This is the emergency stop on top of a robotic mower: a wide bar that anyone can slap. Wherever it is pressed, both switches under it must open.

Datum: the middle of its pivot line; x to the tail, z up. Two forks, open upward, take a 5 mm shaft at y = ±40 to ±46. The fixed strip in front is mounted after the bar, and its ribs close the forks 0.2 mm above the shaft. The switches' plungers are at x = 39, y = ±18, with their tops at z = 11, and can go down 3.3 mm. At x = 39, y = ±48 are two guide rings with 9.6 mm holes, from z = 1 to 4. A spring 12.5 mm across stands on each and is 18 mm long as fitted. The floor is at z = −5. In front, a fixed strip ends at x = 16.4; its top is about 24 mm up.

A blow may reach 200 N. The bar must not come off, and must be easy to see in full sun and rain. 60,000 a year.

The bar must be red for years outdoors, so it is moulded in ASA coloured through.

It is a shell 2.5 mm thick and 156 mm wide, from x = 17 to 64. It stands 5.5 mm above the strip, so a flat hand finds it. The shaft, 5 mm thick and 101 mm long, is moulded on by four arms in front of the bar, one on each side of each fork. Every point that can be pressed thus lies behind the pivot and turns the bar down. At its front edge the lever is only 17 mm against 39 at the switches, so 2.3 times the force is needed there.

The bar turns 4.5° until its rear foot lands on the floor, and the floor and the shaft then share the blow. At the front edge the shaft takes almost three quarters of it. At the switches, which cross-shaped ribs press, the 4.5° make 3.05 mm, short of the 3.3 they allow.

A blow on a front corner sizes the arms. Of 200 N at x = 20, y = 70 the nearer fork takes about 180 N, 17 mm from the bar: in a single arm of 2.5 × 10 mm that would make 73 MPa, and ASA yields at about 45. The inner arms are therefore 4 mm thick and 14 mm high, which brings this down to 23 MPa even if one takes it all. They run on inside the bar as ribs at y = ±37, from its front wall to its rear wall, so that the front wall doesn't take their moment alone. These ribs taper from 1.8 mm at the top to 1.3 mm, and end 1 mm above the foot, clear of the floor.

The same 180 N bends the shaft. Held by the inner arm only, 3.85 mm from the middle of the fork, it would see 56 MPa in the 5 mm that the forks take. An outer arm at y = ±48.5, 3 mm thick and 14 mm high, therefore holds it beyond each fork too. Over the 7.7 mm between the two arms, 180 N give at most 180 × 7.7 / 4 = 347 N mm, or 28 MPa. The outer arm would see 31 MPa if it took all 180 N. The spring stands behind it, so its rib inside the bar is only 10 mm long, and a cross rib ties it to the long one at y = ±37.

Two 8 mm stems pass the guide rings. Collars of 13 mm sit on the springs, and a screw with a washer under each ring keeps the bar down. Shaft and foot share one level, where the mould parts.

The model, in build123d:

```python
"""Stop bar, in the mower's coordinates: the brief's datum lies at (110, 0, 275)."""

import functools
import math
from build123d import *

DRAFT = 1
PILOT = 3.3
BOSS = 9
SMALL_PILOT = 2.3
SMALL_BOSS = 6.5
DECK_Z = 270  # the base's floor
CROWN = [(-268, 267, 8), (-240, 279.5, 9), (-205, 290.5, 10), (-150, 301, 14), (-88, 306.5, 19), (0, 308, 28), (106, 301.5, 22), (190, 293, 20)]  # x, height, drop at CROWN_Y
CROWN_Y, COVER_WALL = 130, 2.5
STOP_X, STOP_RISE = 127, 5.5
STOP_BAR, STOP_ENDS = [(STOP_X, 78), (161, 76), (170, 66), (174, 25)], [(79, 284), (70, 310)]  # half its plan; the slant of its ends, as y and z
STOP_PIVOT, STOP_Z, STOP_ARM_Y, STOP_SHAFT_D, CRADLE_Y = 110, 275, 37, 5, (40, 46)  # it swings on a shaft under the grip strip, at the level of its foot
STOP_OUTER_Y = CRADLE_Y[1] + 2.5  # a second arm holds the shaft outside each fork
STEM_X = 149
STEM_Y = 48
STEM_D = 8
STEM_Z = 276
COLLAR_Z = 297
SWITCH_Y = 18
SWITCH_TOP = 286


def lean(height, angle=DRAFT):
    return abs(height) * math.tan(math.radians(angle))


def grown(points, reach):
    """An anticlockwise polygon, moved outward."""
    out = []
    for a, p, b in zip([points[-1], *points], points, [*points[1:], points[0]]):
        n, m = ((Vector(v) - Vector(u)).normalized().cross(Vector(0, 0, 1)) for u, v in ((a, p), (p, b)))
        q = Vector(p) + (n + m) * (reach / (1 + n.dot(m)))
        out.append((q.X, q.Y))
    return out


def frame(points, z, radius=0, reach=0):
    """A polygon at the level z with rounded corners, grown by reach."""
    if sum(a[0] * b[1] - a[1] * b[0] for a, b in zip(points, [*points[1:], points[0]])) < 0:
        points = points[::-1]
    corners = [Vector(*p, z) for p in grown(points, reach)]
    if not radius:
        return Wire.make_polygon(corners)
    arcs = []
    for a, p, b in zip([corners[-1], *corners], corners, [*corners[1:], corners[0]]):
        u, v = (a - p).normalized(), (b - p).normalized()
        r, half = max(radius + (reach if u.cross(v).Z < 0 else -reach), 0.3), math.radians(u.get_angle(v)) / 2
        arcs.append((p + u * (r / math.tan(half)), p + (u + v).normalized() * (r / math.sin(half) - r), p + v * (r / math.tan(half))))
    return Wire([e for arc, after in zip(arcs, [*arcs[1:], arcs[0]]) for e in (Edge.make_three_point_arc(*arc), Edge.make_line(arc[2], after[0]))])


def stack(points, levels, radius=0, at=Plane.XY):
    """A solid through one outline at several (level, growth)."""
    return Solid.make_loft([at * frame(points, z, radius, reach) for z, reach in levels], ruled=True)


def block(points, root, tip, radius=0, draft=DRAFT, reach=0, at=Plane.XY):
    """An outline at the level root that narrows with its draft toward the level tip."""
    if not draft:
        return Solid.extrude(at * Face(frame(points, root, radius, reach)), at.z_dir * (tip - root))
    return stack(points, [(root, reach), (tip, reach - lean(tip - root, draft))], radius, at)


def mirrored(half):
    """An outline from its half at y > 0."""
    return [*half, *((x, -y) for x, y in half[::-1] if y)]


def peg(x, y, root, tip, d, draft=DRAFT, at=Plane.XY):
    """A round boss or core pin, d across at its tip."""
    base = at * Plane((x, y, root), x_dir=(1, 0, 0), z_dir=(0, 0, tip - root)).location
    r, h = d / 2, abs(tip - root)
    return Solid.make_cone(r + lean(h, draft), r, h, Plane(base)) if draft else Solid.make_cylinder(r, h, Plane(base))


def hole(x, y, z0, z1, d, at=Plane.XY):
    return peg(x, y, z0, z1, d, 0, at)


def rib(a, b, root, tip, thick=1.8):
    """A wall from a to b, thick at its tip."""
    way = (Vector(b) - Vector(a)).normalized()
    half = way.cross(Vector(0, 0, 1)) * (thick / 2 + lean(tip - root, 0.6))
    return block([(p.X, p.Y) for p in (Vector(a) + half, Vector(b) + half, Vector(b) - half, Vector(a) - half)], root, tip, draft=0.6)


SIDE_VIEW = Plane((0, 0, 0), x_dir=(1, 0, 0), z_dir=(0, -1, 0))  # x, z; extrudes toward -y
FRONT_VIEW = Plane.YZ  # y, z; extrudes toward +x


def cut(*shapes):
    add(list(shapes), mode=Mode.SUBTRACT)


def screw_boss(x, y, root, tip, depth, small=False):
    """A boss, and its pilot hole from the tip."""
    way = math.copysign(1, tip - root)
    return peg(x, y, root, tip, SMALL_BOSS if small else BOSS), peg(x, y, tip + way, tip - way * depth, (SMALL_PILOT if small else PILOT) - 0.2, 0.5)


@functools.cache
def crown(rise=0.0):
    """All under the curve of the fixed strip's top, raised by rise."""
    def section(x, z, drop):
        left, right = Vector(x, -CROWN_Y, z + rise - drop), Vector(x, CROWN_Y, z + rise - drop)
        floor = [right, Vector(x, CROWN_Y, 200), Vector(x, -CROWN_Y, 200), left]
        return Wire([Edge.make_three_point_arc(left, (x, 0, z + rise), right), *(Edge.make_line(a, b) for a, b in zip(floor, floor[1:]))])
    return Solid.make_loft([section(*row) for row in CROWN])


def stop_bar_body(wall=0.0):
    """The bar's shape, or the room that lies wall inside it."""
    half = [(STOP_ENDS[0][0], DECK_Z - 5), *STOP_ENDS]
    ends = block([*half, *((-y, z) for y, z in half[::-1])], STOP_X - 5, 200, draft=0, reach=-wall, at=FRONT_VIEW)
    return block(mirrored(STOP_BAR), STOP_Z - wall, 315, 7, reach=-wall) & crown(STOP_RISE - wall) & ends


with BuildPart() as bar:
    add(stop_bar_body())
    fillet(max((face for face in bar.faces() if face.center().Z > STOP_Z + 15), key=lambda face: face.area).edges(), 3)
    add([*(rib((STOP_PIVOT - 1, side * y), (STOP_X + 2, side * y), STOP_Z, STOP_Z + 14, thick) for side in (-1, 1) for y, thick in ((STOP_ARM_Y, 4), (STOP_OUTER_Y, 3))),
         hole(STOP_PIVOT, STOP_Z, -STOP_OUTER_Y - 2, STOP_OUTER_Y + 2, STOP_SHAFT_D, SIDE_VIEW)])
    cut(stop_bar_body(COVER_WALL))
    posts = [peg(STEM_X, y, 310, z, d) for y in (-STEM_Y, STEM_Y) for z, d in ((COLLAR_Z, 13), (STEM_Z, STEM_D))]
    pushers = [rib((STEM_X - dx, y - dy), (STEM_X + dx, y + dy), 310, SWITCH_TOP) for y in (-SWITCH_Y, SWITCH_Y) for dx, dy in ((5, 0), (0, 5))]
    braces = [rib((STOP_X + 2, y), (STOP_BAR[-1][0] - 3, y), 310, STOP_Z + 1, 1.3) for y in (-STOP_ARM_Y, STOP_ARM_Y)]  # they carry the arms on to the rear wall
    ties = [rib((x0, side * y0), (x1, side * STOP_OUTER_Y), 310, STOP_Z + 1, 1.3) for side in (-1, 1)
            for x0, y0, x1 in ((STOP_X + 2, STOP_OUTER_Y, STOP_X + 12.5), (STOP_X + 10, STOP_ARM_Y, STOP_X + 10))]  # they tie the outer arms to the braces, in front of the springs
    add(posts[0].fuse(*posts[1:], *pushers, *braces, *ties) & crown(STOP_RISE - 1))
    cut(*(screw_boss(STEM_X, y, 310, STEM_Z, 23)[1] for y in (-STEM_Y, STEM_Y)))

result = bar.part
```
